Below a load port's table a slide moves, and a guard must close off the overhang at the front and both flanks, flush with a table edge that is 404 mm wide, ends 462 mm from the mounting plate and has 40 mm corners. Out from that plate and sideways from the middle, the table's underside has M3 threads at 190, 295 and 400 mm, ±190, and at 450 mm, ±18, but at the front it is only 3 mm thick between 38 and 108 mm from the middle; hand grips at ±190 run 156 mm out from the plate and must stay reachable. Behind them, 141 mm from the middle, an upright steel web on each flank reaches 103 mm below the underside and already shuts off the slide from the plate to 378 mm out. Two downward buttons end 82.3 mm below the underside and must lie at least 25 mm inside the guard, whose front also holds an emergency stop with a 16 mm neck, 142 mm left and 72 mm down, pressed with an estimated 15 N; 100 a year, wiped with alcohol.

One strip of 1.2 mm stainless steel 304 wraps the front and both flanks, so the wiped faces have no joints. It is laser-cut and folded, and its corners are rolled to the table's 40 mm radius.

The lower edge hangs 107.5 mm below the table, which sinks the buttons 25.2 mm. The flanks stop 142 mm from the mounting plate and leave all but the last 14 mm of the grips open to the hand. In that opening the webs behind the grips keep the hand from the slide. The flanks' lower rear corners are rounded to 8 mm.

A 20 mm flange along each flank takes three screws and stiffens the upper edge. In front, the table is too thin for threads from 38 to 108 mm off the middle, so a single tab 60 mm wide carries two screws between those places. Reliefs 1.5 mm wide separate flanges and tab from the rest of the wall, so each folds without tearing it.

The emergency stop's 16.2 mm hole ends 11.9 mm from where the corner begins to curve, and that curve stiffens the sheet against the push.

The model, in build123d:

```python
"""Skirt. Hangs from the table's underside, z = 0, by a flange along each side and a tab in front."""

import math
from build123d import *

DOWN = (0, 0, -1)
LEFT = (0, 1, 0)
BACK = (1, 0, 0)
CLEAR = {3: 3.4, 4: 4.5, 5: 5.5, 6: 6.6, 8: 9}  # clearance holes to ISO 273
SKIN, STOUT, SEAM = 1.2, 3, 0.5  # sheet of the covers, sheet of the frame, gap at a sheet's free edge
BEND_R = {SKIN: 1.2, STOUT: 4}  # inside radius by thickness
BEND_ROOT, RELIEF = {SKIN: 3, STOUT: 8}, 1.5  # how far from a flange its bend relief ends, by thickness; its width in the covers
PLATE_W = 470
SKIRT_END, SKIRT_END_R, SKIRT_H, SKIRT_TAB, SKIRT_TAB_X, SKIRT_TAB_HALF = -142, 8, 107.5, 20, -415, 30  # wraps the table's overhang
SKIRT_HOLES = [(-190, 190), (-295, 190), (-400, 190), (-450, 18)]
BUTTON_HOLE = 16.2
ESTOP_AT = (142, -72)  # (y, z) in the skirt's front
TABLE_L = 462
TABLE_HALF = 202
TABLE_R = 40


def both(pairs, k=1):
    """The pairs, and their mirror images in coordinate k."""
    return [(u * s, v) if k == 0 else (u, v * s) for s in (1, -1) for u, v in pairs]


def on_x(x, pairs):
    return [(x, y, z) for y, z in pairs]


def on_z(z, pairs):
    return [(x, y, z) for x, y in pairs]


def facing(point, way, x_dir=None):
    """A place at the point with its z along the way."""
    return Location(Plane(point, x_dir or (LEFT if abs(Vector(way).X) == 1 else BACK), way))


def level(z):
    return Plane.XY.offset(z)


def side(y):
    """Sketches in (x, z); extrudes toward -y."""
    return Plane.XZ.offset(-y)


def across(x):
    """Sketches in (y, z); extrudes toward +x."""
    return Plane.YZ.offset(x)


def outline(corners):
    """A sketch of lines through corners (u, v); a corner (u, v, radius) is rounded."""
    points, runs = [Vector(c[:2]) for c in corners], []
    for k, (corner, p) in enumerate(zip(corners, points)):
        if len(corner) == 2:
            runs.append([p])
            continue
        a, b = (points[k - 1] - p).normalized(), (points[(k + 1) % len(points)] - p).normalized()
        half, r = math.radians(a.get_angle(b)) / 2, corner[2]
        runs.append([p + a * (r / math.tan(half)), p + (a + b).normalized() * (r / math.sin(half) - r), p + b * (r / math.tan(half))])
    with BuildSketch() as sketch:
        with BuildLine():
            for run, following in zip(runs, runs[1:] + runs[:1]):
                if len(run) == 3:
                    ThreePointArc(*run)
                if (following[0] - run[-1]).length > 1e-6:
                    Line(run[-1], following[0])
        make_face()
    return sketch.face()


def symmetric(half, k=1):
    """Corners of an outline from one half, which is mirrored in coordinate k."""
    return [*half, *[(-u, v, *r) if k == 0 else (u, -v, *r) for u, v, *r in reversed(half)]]


def folded(path, t):
    """Section of a bent sheet that lies to the left of the path; a corner's inside radius is the usual one, or its third number."""
    points = [Vector(p[:2]) for p in path]
    lefts = [(b - a).normalized().rotate(Axis.Z, 90) for a, b in zip(points, points[1:])]
    near, far = [], []
    for corner, p, m, n in zip(path, points, lefts[:1] + lefts, lefts + lefts[-1:]):
        q, turn, r = p + (m + n) * (t / (1 + m.dot(n))), m.cross(n).Z, corner[2] if len(corner) > 2 else BEND_R[t]
        radii = ([], []) if abs(turn) < 1e-6 else ([r + t], [r]) if turn > 0 else ([r], [r + t])
        near.append((p.X, p.Y, *radii[0]))
        far.append((q.X, q.Y, *radii[1]))
    return outline(near + far[::-1])


def block(xs, ys, zs, mode=Mode.ADD):
    with Locations((min(xs), min(ys), min(zs))):
        Box(abs(xs[1] - xs[0]), abs(ys[1] - ys[0]), abs(zs[1] - zs[0]), align=Align.MIN, mode=mode)


def rounds(points, way, d, length, mode=Mode.ADD):
    with Locations(*[facing(p, way) for p in points]):
        Cylinder(d / 2, length, align=(Align.CENTER, Align.CENTER, Align.MIN), mode=mode)


def holes(points, way, d, depth):
    rounds(points, way, d, depth, Mode.SUBTRACT)


def span(middle, length):
    return middle - length / 2, middle + length / 2


root = -BEND_ROOT[SKIN]
with BuildPart() as skirt:
    extrude(level(-SKIRT_H) * folded(symmetric([(SKIRT_END, TABLE_HALF), (-TABLE_L, TABLE_HALF, TABLE_R - SKIN)]), SKIN), SKIRT_H - SEAM)
    fillet(skirt.edges().filter_by(Axis.Y).group_by(Axis.X)[-1].group_by(Axis.Z)[0], SKIRT_END_R)
    block((SKIRT_TAB_X - RELIEF, 0), span(0, PLATE_W), (root, 0), Mode.SUBTRACT)  # bend reliefs
    block(span(-TABLE_L, SKIRT_TAB), span(0, 2 * (SKIRT_TAB_HALF + RELIEF)), (root, 0), Mode.SUBTRACT)
    tab = [(TABLE_HALF, root), (TABLE_HALF, 0), (TABLE_HALF - SKIRT_TAB, 0)]
    for path in (tab, [(-y, z) for y, z in reversed(tab)]):
        extrude(across(SKIRT_TAB_X) * folded(path, SKIN), SKIRT_END - SKIRT_TAB_X)
    extrude(side(SKIRT_TAB_HALF) * folded([(SKIRT_TAB - TABLE_L, 0), (-TABLE_L, 0), (-TABLE_L, root)], SKIN), 2 * SKIRT_TAB_HALF)
    holes(on_z(0, both(SKIRT_HOLES)), DOWN, CLEAR[3], SKIN)
    holes(on_x(-TABLE_L, [ESTOP_AT]), BACK, BUTTON_HOLE, SKIN)

result = skirt.part
```
